One bar design serves both sides of both knees, as the upper half of the knee hinge. The knee's axis is the datum, y up and x back.

An axle with an 8 mm seat passes through the axis. The lower leg carries a 6 mm pin, 15.5 mm from the axis and straight below it when the leg is straight; it moves backward and up as the knee bends. The bar must stop it at straight and at 120°.

Above, the bar lies inside a cuff, against two flat seats; the cuff's curve leaves it 22 mm of width. M4 screws hold it at 65.5 and 115.5 mm and need a thread in the bar. On the outer side a pinion passes on a spring's 4.3 N m, through two 4 mm dowels at (−9.5, 0) and (0, 9.5).

Worn outdoors; keep it light. Eight a year.

Everything that this bar does lies in one plane, so it is cut by laser from 4 mm plate. The axle and dowel holes are reamed and the screw holes tapped. Aluminium 7075-T6 is strong enough for M4 threads of that depth. The dowels press with 4.3/(2 × 0.0095) = 226 N each, or 14 MPa on 4 × 4 mm.

A round hub of 22 mm radius surrounds the axis. Its arc slot, 6.6 mm wide, is the knee's stop: each end meets the 6 mm pin exactly at straight and at 120°, and between them the pin runs free. Outside the slot 3.2 mm of metal remain.

Upward the bar is 20 mm wide, to suit the cuff's curve, and ends at 121 mm, just past the upper screw. Hub and bar blend with 20 mm fillets. A window, 10 × 33 mm, takes out weight between the screws. It is then tumbled and anodised.

The part in CadQuery (millimetres):

```python
"""Thigh bar."""

import math
import cadquery as cq

KNEE_RANGE = 120
PRESS = 0.03
BAR_W, BAR_WINDOW, BAR_HUB_R = 20, 10, 22
THIGH_BAR_T = 4
THIGH_BAR_HOLES = (65.5, 115.5)
BAR_TIP = 5.5
THIGH_BAR_WINDOWS = ((74, 107),)
AXLE_HOLE_D = 8
KNEE_STOP_R, KNEE_STOP_D, DOWEL_D, PINION_DOWELS = 15.5, 6, 4, ((-9.5, 0), (0, 9.5))


def bar_blank(holes, windows, thickness):
    """A side bar in its own plane: x back, y up, the knee's axis in the origin."""
    end = holes[1] + BAR_TIP
    hub = cq.Workplane("XY").circle(BAR_HUB_R).extrude(thickness)
    blade = (
        cq.Workplane("XY")
        .center(0, end / 2)
        .rect(BAR_W, end)
        .extrude(thickness)
        .edges("|Z and >Y")
        .fillet(3)
    )
    neck_y = math.sqrt(BAR_HUB_R**2 - (BAR_W / 2) ** 2)
    blank = (
        hub.union(blade)
        .edges("|Z")
        .filter(lambda e: abs(e.Center().y - neck_y) < 0.01 and abs(abs(e.Center().x) - BAR_W / 2) < 0.01)
        .fillet(20)
    )
    for low, high in windows:
        window = (
            cq.Workplane("XY")
            .center(0, (low + high) / 2)
            .slot2D(high - low, BAR_WINDOW, 90)
            .extrude(thickness)
        )
        blank = blank.cut(window)
    return blank


def polar(radius, angle):
    return radius * math.cos(math.radians(angle)), radius * math.sin(math.radians(angle))


KNEE_SLOT_W = KNEE_STOP_D + 0.6
KNEE_SLOT_SLACK = math.degrees((KNEE_SLOT_W - KNEE_STOP_D) / 2 / KNEE_STOP_R)
DOWEL_SEAT_D = DOWEL_D - PRESS

# its ends stop the knee at straight and at full bend
slot_start = KNEE_SLOT_SLACK - 90
slot_end = slot_start + KNEE_RANGE - 2 * KNEE_SLOT_SLACK
slot_mid = (slot_start + slot_end) / 2
slot_inner, slot_outer = KNEE_STOP_R - KNEE_SLOT_W / 2, KNEE_STOP_R + KNEE_SLOT_W / 2
knee_slot = (
    cq.Workplane("XY")
    .moveTo(*polar(slot_outer, slot_start))
    .threePointArc(polar(slot_outer, slot_mid), polar(slot_outer, slot_end))
    .tangentArcPoint(polar(slot_inner, slot_end), relative=False)
    .threePointArc(polar(slot_inner, slot_mid), polar(slot_inner, slot_start))
    .tangentArcPoint(polar(slot_outer, slot_start), relative=False)
    .close()
    .extrude(THIGH_BAR_T)
)

axle_hole = cq.Workplane("XY").circle(AXLE_HOLE_D / 2).extrude(THIGH_BAR_T)
dowel_seats = cq.Workplane("XY").pushPoints(PINION_DOWELS).circle(DOWEL_SEAT_D / 2).extrude(THIGH_BAR_T)
bar_holes = cq.Workplane("XY").pushPoints([(0, y) for y in THIGH_BAR_HOLES]).circle(2).extrude(THIGH_BAR_T)

result = (
    bar_blank(THIGH_BAR_HOLES, THIGH_BAR_WINDOWS, THIGH_BAR_T)
    .cut(knee_slot)
    .cut(axle_hole)
    .cut(dowel_seats)
    .cut(bar_holes)
)
```
